Each of these springs carries one line, up to 1.5 A, from a drive's tongue to a circuit board; 20 go into every adapter, or 4 million a year. Take y from the tongue's nominal contact face and z from the housing's underside. In use the face can lie at y −0.07, with pads 0.84 mm wide; the tongue enters from z 10.7 and stops at z 5.8. The housing gives a groove 0.92 mm wide with its back at y 1.0, a stopper that clamps the anchor up to z 1.8, and room above between y 1.0 and −0.66, under a roof at z 10.35. Behind the spring's tip a window 0.5 mm wide opens this room back to y 1.325, from z 8.2 up. Neighbours stand 1.27 mm away. The board lies from z −1.25 to −2.25, with a 0.7 mm hole at y 0.85. About 0.6 N on the pad conducts well and keeps the plugging force low. The air may be damp.

Phosphor bronze keeps its spring and stamps well; 4 million a year justify a progressive die. Gold, 0.76 µm thick over 1.3 µm of nickel, protects the contact in damp air.

The strip is 0.3 mm thick. Its arm leaves the clamp at z 1.8 and leans forward to a nose at y −0.52, so the tongue bends it back by 0.45 mm. With 6.7 mm of arm and a mean width of 0.575 mm, the force is 3 x 110,000 x 0.00129 x 0.45 / 6.7³ = 0.64 N.

The arm tapers from 0.8 to 0.35 mm to spread the strain. At the root, stress is 0.64 x 6.7 / 0.012 = 360 MPa. The narrow nose leaves 0.245 mm of pad on each side.

A 25-degree slope above the nose lets the tongue ride in. Bends have an inside radius of three thicknesses. Two pairs of barbs hold the anchor until the stopper clamps it. The 0.4 mm tail passes the board by 0.6 mm for soldering.

CAD program (CadQuery, mm):

```python
"""Receptacle contact."""

from math import radians, tan
import cadquery as cq

PITCH = 1.27
BARB_L, BITE = 0.4, 0.04  # barbs on the contacts
BOARD_T = 1
TAIL_OUT = 0.6
STAND_OFF = 1.25
STOPPER_H = 1.8
TAPER_Z = 6.8
BEND_Z = 0.1
BEND_RADII = 3
MAIN = dict(t=0.3, tail=0.4, anchor=0.92, root=0.8, nose=0.35, barbs=2,
            tail_l=STAND_OFF + BOARD_T + TAIL_OUT, root_z=STOPPER_H, back=1, knee=(-0.41, 8.65), lead=25, tip=0.26)
PLUG_H = 4


def barbs(width, start, count):
    """Half outline (x, z) of saw teeth that ramp in toward +z."""
    return [(width / 2 + out, start + (2 * i + 1) * BARB_L + up) for i in range(count) for out, up in ((0, 0), (BITE, 0), (0, BARB_L))]


def spring(row):
    """A spring contact: centre line (y, z) from the tail's end, half outline (x, z), thickness and bend radius."""
    t, anchor, (knee_y, knee_z) = row["t"], row["anchor"], row["knee"]
    y = row["back"] - t / 2
    tip = (row["tip"], knee_z + abs(row["tip"] - knee_y) / tan(radians(row["lead"])))
    outline = [(row["tail"] / 2, 0), (anchor / 2, 0), *barbs(anchor, 0, row["barbs"]), (anchor / 2, row["root_z"] - BEND_Z),
               (row["root"] / 2, row["root_z"] + 2 * BEND_Z), (row["nose"] / 2, TAPER_Z)]
    return [(y, -row["tail_l"]), (y, row["root_z"] + BEND_Z), row["knee"], tip], outline, t, BEND_RADII * t


def strip_side(path, offset):
    """One side (y, z) of a strip along path, with mitred corners; a positive offset lies to the left."""
    points = [cq.Vector(*p) for p in path]
    normals = [cq.Vector(0, 0, 1).cross((b - a).normalized()) for a, b in zip(points, points[1:])]
    before, after = [normals[0], *normals], [*normals, normals[-1]]
    return [(p + (m + n) * (offset / (1 + m.dot(n)))).toTuple()[:2] for p, m, n in zip(points, before, after)]


def bend_edges(*corners):
    """Selector of the edges across the strip at corners (y, z)."""
    first, second = [cq.selectors.NearestToPointSelector((0, y, z)) for y, z in corners]
    return first + second


def formed_strip(path, outline, thickness, radius):
    """A strip bent left, then right along path (y, z) and trimmed to the half outline (x, z)."""
    half = [(outline[0][0], path[0][1] - thickness), *outline, (outline[-1][0], path[-1][1] + thickness)]
    left = strip_side(path, thickness / 2)
    right = strip_side(path, -thickness / 2)
    strip = (
        cq.Workplane("YZ")
        .polyline(left + right[::-1])
        .close()
        .extrude(PITCH / 2, both=True)
        .edges(bend_edges(left[1], right[2]))
        .fillet(radius)
        .edges(bend_edges(right[1], left[2]))
        .fillet(radius + thickness)
    )
    blank = (
        cq.Workplane("XZ")
        .polyline(half + [(-x, z) for x, z in reversed(half)])
        .close()
        .extrude(PLUG_H, both=True)
    )
    return strip.intersect(blank)


result = formed_strip(*spring(MAIN))
```
